This block holds a wheel motor, carries the wheel's spindle and forms one side of a rocking carrier. Datum: motor axis and motor-side face; x fore and aft, y up, depth outward.

- Stator: 70 mm, depth 10 to 45; windings 66 mm, 5 longer each end; leads leave at radius 60, 195° and −15°.
- End shield on the datum face: 70 mm pilot, 3 long; M5 at (±28, 30), (±42, −24); 5 mm dowel at (84, 31).
- Spindle: 70 mm spigot seated at depth 65; six M6 on a 46 mm circle from 30°; 5 mm dowel at (−25, 0); 63 × 1.5 O-ring.
- A 28 mm rotor bearing passes through.
- Cross plates at x ±91, 80 high: M8 at y ±20, 10 mm dowels at y 0, all at depths 10 and 58.
- Wheel at depth 102: 4.9 kN upward; in turns, 2.5 kN outward at y −90.
- Light; 600 yearly.

The block must lead away the motor's heat and be light, so it is aluminium 6061, milled from solid. The motor's bores step down from its own side and are cut in one set-up: 70.05 mm for the bonded stator, 68 mm round the windings, and 28.5 mm to let the rotor's bearing through. A 14 mm floor remains, and the spindle's screws pass through it from the motor side, with their heads sunk.

Each end passes half the wheel's load to its cross plate. With dowels at 10 and 58 mm and the load at 102 mm, the outer dowel carries 2.45 × 92 / 48 = 4.7 kN. Pressed 15 mm deep, it bears on the aluminium with 31 MPa, or 47 in turns.

At 80 mm high, like the plates, the block has 5 mm of wall over the stator. Two pockets, 11 mm deep, lead the wires out, and a face groove takes the spindle's O-ring.

The model, in FreeCAD:

```python
"""Motor housing. One block from cross plate to cross plate: it is also the carrier's side."""

import math
import FreeCAD as App
import Part
from FreeCAD import Vector

PITCH = {2.5: 0.45, 3: 0.5, 4: 0.7, 5: 0.8, 6: 1.0, 8: 1.25}  # ISO metric coarse
TAP_DRILL = {2.5: 2.05, 3: 2.5, 4: 3.3, 5: 4.2, 6: 5.0, 8: 6.8}
CLEAR = {2.5: 2.7, 3: 3.4, 4: 4.5, 5: 5.5, 6: 6.6, 8: 9.0}
SINK = {5: 9.5, 6: 11.0, 8: 15.0}  # counterbores
LEAD_IN = 0.5
REAM_STOCK = 0.2
DOWEL_PLAY, DOWEL_TIGHT = 0.02, 0.03  # reamed over where a pin slides in, under where it is pressed
CORD, CORD_SLOT, CORD_DEPTH = 1.5, 2.0, 1.15  # every O-ring, and its groove at a fixed joint
PLATE = 22
FRAME_THREAD = 20
CARRIER_W, CARRIER_L, CARRIER_H = 228, 226, 80
CROSS_Y = CARRIER_L / 2 - PLATE  # inner face of a cross plate
CARRIER_SCREW_S, CARRIER_SCREW_Y = (56, 104), (-20, 20)
CARRIER_DOWEL = 10
CARRIER_DOWEL_L = 30
BLOCK_S, FACE_S = 46, CARRIER_W / 2
BLOCK_T = FACE_S - BLOCK_S
STATOR_D = 70
STATOR_BORE = 51
STATOR_S = 56
STACK = 35
GLUE = 0.05
WINDING_ROOM_D, FLOOR_S, FLOOR_HOLE = 68, 97, 28.5  # the hole guides the rotor's front bearing to its seat
SPINDLE_S, SPINDLE_D = 111, 70
SPINDLE_PCD = 46
SPINDLE_SINK = 6.5
SPINDLE_DOWEL_R, DRIVE_DOWEL, DRIVE_DOWEL_L, SPINDLE_SEAL_D = 25, 5, 16, 63
SHIELD_SCREWS = [(way * x, y) for way in (-1, 1) for x, y in ((28, 30), (42, -24))]
SHIELD_THREAD = 14
SHIELD_DOWEL = (84, 31)
LEAD_HOLE = 12
LEAD_R, LEAD_ANGLES, LEAD_POCKET = 60, (195, -15), 11  # the phases' way out of the stator, then the thermistor's


def polar(r, angle):
    return r * math.cos(math.radians(angle)), r * math.sin(math.radians(angle))


def circle_of(d, n, start=0):
    return [polar(d / 2, start + k * 360 / n) for k in range(n)]


SPINDLE_SCREWS = circle_of(SPINDLE_PCD, 6, 30)
SPINDLE_DOWEL = (-SPINDLE_DOWEL_R, 0)


def band(inner, outer, z, width):
    """A plain ring or groove."""
    base = Vector(0, 0, z)
    return Part.makeCylinder(outer / 2, width, base).cut(Part.makeCylinder(inner / 2, width, base))


def on(z, spots, up=True):
    """Places on a face at the height z that looks up or down."""
    turn = App.Rotation(Vector(1, 0, 0), 0 if up else 180)
    return [App.Placement(Vector(x, y, z), turn) for x, y in spots]


def placed(shape, places):
    return [shape.transformed(place.toMatrix()) for place in places]


def bore(*steps, pointed=False):
    """A hole down from a face, in (diameter, depth) steps; a pointed one ends in the drill's cone."""
    rim, top = [Vector(0, 0, 0)], 0
    for d, depth in steps:
        rim += [Vector(d / 2, 0, -top), Vector(d / 2, 0, -depth)]
        top = depth
    rim.append(Vector(0, 0, -top - 0.3 * steps[-1][0] * pointed))
    profile = Part.Face(Part.makePolygon(rim + [rim[0]]))
    return profile.revolve(Vector(0, 0, 0), Vector(0, 0, 1), 360)


def drilled_depth(d, thread):
    """Full-diameter depth of the hole under a blind thread."""
    return thread + 2 * PITCH[d]


def tapped_hole(d, thread):
    return bore((d, thread), (TAP_DRILL[d], drilled_depth(d, thread)), pointed=True)


def dowel_hole(d, depth, pressed=False):
    return bore((d - DOWEL_TIGHT if pressed else d + DOWEL_PLAY, depth), (d - REAM_STOCK, depth + 1), pointed=True)


def lead_pocket(angle):
    """The way in the motor housing from the windings to a lead bush."""
    start, end, r = STATOR_BORE / 2, LEAD_R, LEAD_HOLE / 2
    outline = [
        Part.LineSegment(Vector(start, -r, 0), Vector(end, -r, 0)),
        Part.Arc(Vector(end, -r, 0), Vector(end + r, 0, 0), Vector(end, r, 0)),
        Part.LineSegment(Vector(end, r, 0), Vector(start, r, 0)),
        Part.Arc(Vector(start, r, 0), Vector(start - r, 0, 0), Vector(start, -r, 0)),
    ]
    pocket = Part.Face(Part.Wire([piece.toShape() for piece in outline])).extrude(Vector(0, 0, LEAD_POCKET))
    return pocket.rotated(Vector(0, 0, 0), Vector(0, 0, 1), angle)


housing = Part.makeBox(2 * CROSS_Y, CARRIER_H, BLOCK_T, Vector(-CROSS_Y, -CARRIER_H / 2, 0))
stator_bore = bore((STATOR_D + GLUE, STATOR_S + STACK - BLOCK_S), (WINDING_ROOM_D, FLOOR_S - BLOCK_S), (FLOOR_HOLE, BLOCK_T))
housing = housing.cut(placed(stator_bore, on(0, [(0, 0)], up=False))[0])
housing = housing.cut(placed(bore((SPINDLE_D, FACE_S - SPINDLE_S)), on(BLOCK_T, [(0, 0)]))[0])
rims = [
    e for e in housing.Edges
    if isinstance(e.Curve, Part.Circle) and min(abs(e.CenterOfMass.z), abs(e.CenterOfMass.z - BLOCK_T)) < 1e-4
]
housing = housing.makeChamfer(LEAD_IN, rims)

cuts = [lead_pocket(angle) for angle in LEAD_ANGLES]
groove = SPINDLE_SEAL_D + CORD
cuts.append(band(groove - CORD_SLOT, groove + CORD_SLOT, SPINDLE_S - BLOCK_S - CORD_DEPTH, CORD_DEPTH))
cuts += placed(bore((SINK[6], SPINDLE_SINK), (CLEAR[6], BLOCK_T)), on(FLOOR_S - BLOCK_S, SPINDLE_SCREWS, up=False))
cuts += placed(dowel_hole(DRIVE_DOWEL, DRIVE_DOWEL_L / 2 + 1), on(SPINDLE_S - BLOCK_S, [SPINDLE_DOWEL]))
cuts += placed(tapped_hole(5, SHIELD_THREAD), on(0, SHIELD_SCREWS, up=False))
cuts += placed(dowel_hole(DRIVE_DOWEL, DRIVE_DOWEL_L / 2, pressed=True), on(0, [SHIELD_DOWEL], up=False))
for way in -1, 1:
    turn = App.Rotation(Vector(0, 1, 0), way * 90)
    cuts += placed(
        tapped_hole(8, FRAME_THREAD),
        [App.Placement(Vector(way * CROSS_Y, y, s - BLOCK_S), turn) for s in CARRIER_SCREW_S for y in CARRIER_SCREW_Y],
    )
    cuts += placed(
        dowel_hole(CARRIER_DOWEL, CARRIER_DOWEL_L / 2, pressed=True),
        [App.Placement(Vector(way * CROSS_Y, 0, s - BLOCK_S), turn) for s in CARRIER_SCREW_S],
    )
for tool in cuts:
    housing = housing.cut(tool)

result = housing.removeSplitter()
Part.show(result)
```
